Two identical flat surfaces carry the crockery on our serving trolley; design one. It closes a rectangular frame of boards with a leg in each corner.

From the centre of the frame, with z = 0 at the lower side of the grooves: the boards' inner faces are at x = ±348 and y = ±188. Each has a groove 5.2 mm high and 5 mm deep, running all round. The legs' inner faces are at x = ±334 and y = ±174, and their corners have a 3 mm radius. On one level, corner braces start at z = -14.

The surface carries 100 N spread over it with less than 2 mm of sag. Rooms go from damp in summer to dry in winter. Spills must not run through at the edges, nothing may rattle, and the panel should help to keep the frame square. Quantity: 1,000 a year.

Sealing and bracing both call for gluing the edge all round, which only works with a sheet that hardly moves with the seasons. So I choose plywood, 6 mm nominal. It sags about 0.104 x 0.00038 x 376⁴/(6,000 x 6³) = 0.6 mm.

A 6 mm sheet can measure 5.42 to 6.38 mm, always too thick for the groove. The router therefore cuts a 5 mm wide rebate in the underside, gauged from the good face. Every sheet gets a 5 mm tongue, with 0.2 mm left for glue.

The outline is 705 x 385 mm, so the tongue goes 4.5 mm into each groove and 0.5 mm short of its bottom. The rebate's shoulder stays 0.5 mm off the boards. Corner notches follow the legs with a 0.2 mm gap. A 1 mm chamfer under the tongue helps it into the groove.

The model, in CadQuery:

```python
"""Panel. The underside of the tongue lies at z = 0."""

import cadquery as cq

LEG_X, LEG_Y = 355, 195  # half the distance between the legs, along and across
LEG, LEG_EDGE = 42, 3
BOARD, SET_BACK = 22, 6  # thickness, and the step behind the leg's outer face
OFFSET = (LEG - BOARD) / 2 - SET_BACK
SIDE_Y, END_X = LEG_Y + OFFSET, LEG_X + OFFSET
PANEL, PANEL_GLUE, PANEL_LEAD, GROOVE_DEPTH, GROOVE_ROOM = 6, 0.2, 1, 5, 0.5
TONGUE, REBATE_W = 5, GROOVE_DEPTH


def panel_plate(height, inset=0):
    """A plate from z = 0 to the height, cut out around the four legs."""
    reach, gap = GROOVE_DEPTH - GROOVE_ROOM - BOARD / 2 - inset, PANEL_GLUE + inset
    legs = (
        cq.Workplane("XY")
        .rect(2 * LEG_X, 2 * LEG_Y, forConstruction=True)
        .vertices()
        .rect(LEG + 2 * gap, LEG + 2 * gap)
        .extrude(height)
        .edges("|Z")
        .fillet(LEG_EDGE + gap)
    )
    return (
        cq.Workplane("XY")
        .rect(2 * (END_X + reach), 2 * (SIDE_Y + reach))
        .extrude(height)
        .cut(legs)
    )


panel = (
    panel_plate(TONGUE)
    .faces("<Z")
    .edges()
    .chamfer(PANEL_LEAD)
    .union(panel_plate(TONGUE - PANEL, REBATE_W))
)

result = panel
```
